At each arm's tip a two-part cover keeps rain and spray off the motor's plugs. This is the left half; the right one meets it at y = 0. Datum: where the rotor's axis crosses the arm's, x outward, y left, z up, in mm.

The arm is a 38 tube. Its motor mount spans x = −56 to 28, reaches 39 to the left at z = 21 to 25 (only 25 behind x = −40), and offers a flat at y = 27 with an M5 thread at x = −20, z = 0. The motor's fixed foot is 88 across at z = 37. Above z = 42 a ring of 109 spins and needs cooling air from below. A stalk of 30 leaves downward. The motor controller ends at x = −62 and sends a 9 mm sheath in at y = 25, z = −44. Its plug fills y = 16 to 38, z = −48 to −37, x = −14 to 14. The controller's tab, 30 wide about y = 0, also comes in, at z = −52 to −48, and so does a 4 mm lead at y = 0, z = −35.

80,000 a year.

The plug and the mount's 39 mm flange set the width, so the half is part of an oval that reaches 66 mm to the side and 86 mm outward. It runs from 62 mm under the arm to 32 mm above it. That leaves 10 mm under the spinning ring for air.

The opening under the motor's foot is 91 mm wide, 1.5 mm larger than the foot all round; the foot stands 5 mm above it. Others let in the arm, the stalk, and the controller's tab and leads. The back wall stops 2 mm short of the controller.

Injection-moulded glass-filled nylon with 2 mm walls holds the shape in downwash. The half opens toward the middle, with 1° of draft on its flat faces, so it leaves the mould sideways.

One M5 screw in a sunk seat fixes it to the mount's flat. At the outer tip, 72 mm from the rotor's axis, a boss takes a 2.9 mm tapping screw from the right half and keeps the seam shut.

The part in CadQuery (millimetres):

```python
"""Pod left."""

import math
import cadquery as cq


def cos(degrees):
    return math.cos(math.radians(degrees))


def tan(degrees):
    return math.tan(math.radians(degrees))


WALL = 2
DRAFT = 1
CLEAR = {3: 3.4, 4: 4.5, 5: 5.5, 6: 6.6}
PILOT = {2.9: 2.3, 4.2: 3.3}
TUBE_D = 38
MOUNT_BOTTOM = -48
MOUNT_SIDE = 27
POD_PLAN, POD_CROWN, POD_Z, POD_BACK, POD_CHIN = (86, 66), (60, 51), (-62, 7, 32), -60, 18
POD_SCREW, POD_TIP_SCREW = (-20, 0), (72, -8)
SPIDER_D = 88
STALK_ROWS = [(15, MOUNT_BOTTOM), (15, -88), (21, -150), (21, -250)]  # radius, z


def post(centre, d, start, end, draft):
    """A round boss along y, d across at its start; draft narrows it toward the end."""
    x, z = centre
    tip = d / 2 - (end - start) * tan(draft)
    cone = cq.Solid.makeCone(d / 2, tip, end - start, cq.Vector(x, start, z), cq.Vector(0, 1, 0))
    return cq.Workplane(obj=cone)


def trim(body, point, normal):
    """Takes off all that lies beyond a plane."""
    beyond = cq.Workplane(cq.Plane(origin=point, normal=normal)).rect(500, 500).extrude(300)
    return body.cut(beyond)


def pod_body(inset=0):
    """One side of the motor pod as a solid up to the middle; when inset, it runs on 1 past it."""
    low, shoulder, top = POD_Z
    bottom_z, shoulder_z, top_z = low - 5, shoulder - 0.4 * inset, top + 1 - 0.4 * inset
    plan = [size - inset for size in POD_PLAN]
    crown = [size - inset for size in POD_CROWN]
    body = (
        cq.Workplane("XY", origin=(0, 0, bottom_z))
        .ellipse(*plan, rotation_angle=180)
        .workplane(offset=shoulder_z - bottom_z)
        .ellipse(*plan, rotation_angle=180)
        .workplane(offset=top_z - shoulder_z)
        .ellipse(*crown, rotation_angle=180)
        .loft(ruled=True, combine=True)
    )
    lean = tan(DRAFT)
    body = trim(body, (0, 0, top - inset), (0, lean, 1))
    body = trim(body, (0, 0, low + inset), (0, lean, -1))
    body = trim(body, (10, 0, low + inset / cos(POD_CHIN)), (tan(POD_CHIN), lean, -1))
    body = trim(body, (POD_BACK + inset, 0, 0), (-1, lean, 0))
    return trim(body, (0, -1 if inset else 0, 0), (0, -1, 0))


def pod_openings(pod):
    """For the motor, the stalk, the arm, and the controller's tab and leads."""
    motor = cq.Workplane("XY", origin=(0, 0, 27)).circle((SPIDER_D + 3) / 2).extrude(13)
    stalk = cq.Workplane("XY", origin=(0, 0, -70)).circle(STALK_ROWS[0][0] + 0.5).extrude(20)
    back = cq.Workplane("YZ", origin=(POD_BACK - 2, 0, 0))
    arm = back.circle((TUBE_D + 1) / 2).extrude(6)
    leads = (
        cq.Workplane("YZ", origin=(POD_BACK - 2, 0, 0))
        .polyline([(-1, -56), (34, -54), (34, -31), (-1, -29)])
        .close()
        .extrude(6)
        .edges("|X")
        .edges(">Y")
        .fillet(3)
    )
    return pod.cut(motor).cut(stalk).cut(arm).cut(leads)


def pod_half():
    inner = pod_body(WALL / 2)
    pod = pod_body().cut(pod_body(WALL))

    pod = pod.union(post(POD_SCREW, 14, MOUNT_SIDE, 70, -DRAFT).intersect(inner))
    pod = pod.cut(post(POD_SCREW, 10.4, MOUNT_SIDE + WALL, 70, -DRAFT))
    x, z = POD_SCREW
    pod = pod.cut(
        cq.Workplane("XZ", origin=(x, MOUNT_SIDE, z)).circle(CLEAR[5] / 2).extrude(-WALL)
    )

    pod = pod.union(post(POD_TIP_SCREW, 5.6, 0, 60, -0.5).intersect(inner))
    # A moulded hole for a tapping screw.
    pod = pod.cut(post(POD_TIP_SCREW, PILOT[2.9], 0, 9, 0.55))
    return pod_openings(pod)


result = pod_half()
```
